A thumb presses this key 5 mm down to throw the tip off a pipette, normally with under 25 N but with up to 40 N at the front edge when users are rough. It sits on an acetal yoke that moves with it; measured forward from the pipette's axis and down from the yoke's flat top, the top ends 17.2 mm forward in an arc of 8 mm radius, with two 1.6 mm holes, 4.5 mm deep, 13.3 mm forward and 5 mm to each side, and a central slot from the top's back edge to 14.8 mm forward, 5.9 mm wide and opening to 7 mm at 5 mm depth. The handle's fixed collar has a 12.2 mm radius about the axis, the handle's shoulder reaches 19.7 mm forward and lies 6.1 mm under the yoke's top plane when the key is down, and a lock slider, its arm 3.4 mm wide in the slot and its 4.8 mm thumb tab reaching 21.8 mm forward, comes within 1.3 mm of the yoke's top plane when the key is down; the yoke can shift 0.2 mm to either side and the slider 0.1 mm; 50,000 keys a year are wiped with 70% ethanol.

The key must spread over the lock slider without touching it, so I make it a hollow cap. Its front rim reaches 24.3 mm from the axis and passes in front of the slider's tab. Its ceiling lies 1 mm below the yoke's top plane, which leaves 0.3 mm over the open slider. The back is cut to a 12.4 mm radius to clear the collar.

Two pegs press into the yoke's holes and locate the key. They are 1.63 mm thick, 0.03 mm or 2% over their holes, for a lasting press of acetal in acetal should stay near 2%; pegs of 1.68 mm would be 5% over. A 0.2 mm chamfer at the tip starts them. Two barbed legs snap under the ledges in the slot and straddle the slider's arm. Each leg is 0.8 mm thick and bends 0.38 mm over 5 mm on the way in, a strain of 1.5 × 0.8 × 0.38/5² = 1.8%, which acetal takes. With the key up, the arm lies below the legs; pinching them then frees the barbs, and the key pulls off its pegs.

The legs pass the arm with 0.43 mm on each side, for yoke and slider can shift 0.3 mm against each other. Legs 1.1 mm thick would leave only 0.13 mm, and one could land on the arm and stop the key.

A 40 N push at the nose acts 7.1 mm in front of the yoke's edge and tips the key with 284 N·mm. Legs and pegs must hold that, and legs this thin and pegs this slim grip less than stouter ones would; it is to be tested.

It is injection moulded, with a slide from the back for the legs. Two ribs cross the top.

CAD program (build123d, mm):

```python
"""Ejector key. Z is the pipette's axis, forward is -Y, and the yoke's flat top lies at Z = 100.6."""

from math import cos, pi, sin
from build123d import *

DRAFT = 0.6
PRESS = 0.015  # on the radius: 2% for acetal in acetal
COLLAR_R = 12.2
HOOK_T = 0.8  # lets the legs pass the lock slider's arm
BARB = 0.4
YOKE_TOP = 100.6
SKIRT_Y = -9.2
SKIRT_R = 8.1
SLOT_W = 6.2
KEY_CEILING = 99.6
KEY_W, KEY_NOSE, KEY_BACK, KEY_PEGS, PEG_R = 11.9, -24.3, -7.2, [(-5, -13.3), (5, -13.3)], 0.8
KEY_TOP, KEY_EDGE = [(KEY_BACK, 103.2), (-16, 102.2), (KEY_NOSE, 100.6)], [(KEY_BACK, 99.2), (KEY_NOSE, 94)]
KEY_LEG_Y, KEY_LEG_W, KEY_CATCH = -14.7, 1.8, YOKE_TOP - 5  # two barbed legs hold the key in the yoke's slot


def pins(places, radius, start, end, taper=0, mode=Mode.ADD):
    """Upright round pins, or holes, that narrow from one height to another."""
    with BuildSketch(Plane.XY.offset(start)) as plan:
        with Locations(*places):
            Circle(radius)
    return extrude(plan.sketch, end - start, taper=taper, mode=mode)


def oval(plane, a, b):
    """An ellipse that starts on the plane's X axis, whichever way it is longer."""
    points = [plane.from_local_coords((a * cos(k * pi / 8), b * sin(k * pi / 8))) for k in range(16)]
    return Face(Wire([Edge.make_spline(points, periodic=True, parameters=list(range(17)))]))


def under_key():
    """All that lies under the key's sloping lower edge."""
    (y0, z0), (y1, z1) = KEY_EDGE
    return Plane((0, y0, z0), x_dir=(1, 0, 0), z_dir=(0, z1 - z0, y0 - y1)) * Box(120, 120, 60, align=(Align.CENTER, Align.CENTER, Align.MAX), mode=Mode.PRIVATE)


low, high = KEY_EDGE[1][1] - 1, KEY_TOP[0][1] + 1
with BuildPart() as key:
    loft([oval(Plane((0, 0, z), x_dir=(0, 1, 0), z_dir=(0, 0, 1)), -KEY_NOSE - d, KEY_W - d) for z, d in ((low, -0.1), (high, 0.1))])
    with BuildSketch(Plane.YZ):
        with BuildLine():
            top = ThreePointArc(KEY_TOP[0], KEY_TOP[1], (KEY_NOSE - 1, KEY_TOP[2][1] - 0.2))
            Polyline(top @ 1, (KEY_NOSE - 1, low), (KEY_BACK + 0.1, low), top @ 0)
        make_face()
    extrude(amount=KEY_W + 1, both=True, mode=Mode.INTERSECT)
    fillet(key.faces().sort_by(Axis.Z)[-1].edges(), 0.8)
    add(under_key(), mode=Mode.SUBTRACT)
    pins([(0, 0)], COLLAR_R + 0.2, low, high, -DRAFT, Mode.SUBTRACT)
    loft([oval(Plane((0, 0, z), x_dir=(0, 1, 0), z_dir=(0, 0, 1)), -KEY_NOSE - d, KEY_W - d) for z, d in ((low, 1.25), (KEY_CEILING, 1.35))], mode=Mode.SUBTRACT)
    pins([(0, SKIRT_Y)], SKIRT_R - 0.08, KEY_CEILING - 1, YOKE_TOP, mode=Mode.SUBTRACT)
    pins(KEY_PEGS, PEG_R + PRESS, YOKE_TOP - 3.8, YOKE_TOP)
    with Locations(*[(x, y, YOKE_TOP - 4) for x, y in KEY_PEGS]):  # chamfered tips start the pegs in their holes
        Cone(PEG_R + PRESS - 0.2, PEG_R + PRESS, 0.2, align=(Align.CENTER, Align.CENTER, Align.MIN))
    with BuildSketch(Plane.XZ.offset(-KEY_LEG_Y)):  # legs, pinched through the slot to take the key off
        x, z = SLOT_W / 2 - 0.17, KEY_CATCH - 0.03
        Polygon((x - HOOK_T, YOKE_TOP), (x - HOOK_T, z - 1.4), (x - 0.1, z - 1.4), (x + BARB, z - 0.3), (x + BARB, z), (x, z), (x, YOKE_TOP), align=None)
        mirror(about=Plane.YZ)
    extrude(amount=KEY_LEG_W, dir=(0, 1, 0))
    for length, at in ((8.4, 0.46), (7, 0.66)):  # thumb ribs
        with BuildPart(Pos(0, (top @ at).X, (top @ at).Y - 0.1)) as rib:
            Cylinder(0.55, length, rotation=(0, 90, 0))
            fillet(rib.edges().filter_by(GeomType.CIRCLE), 0.45)

result = key.part
```
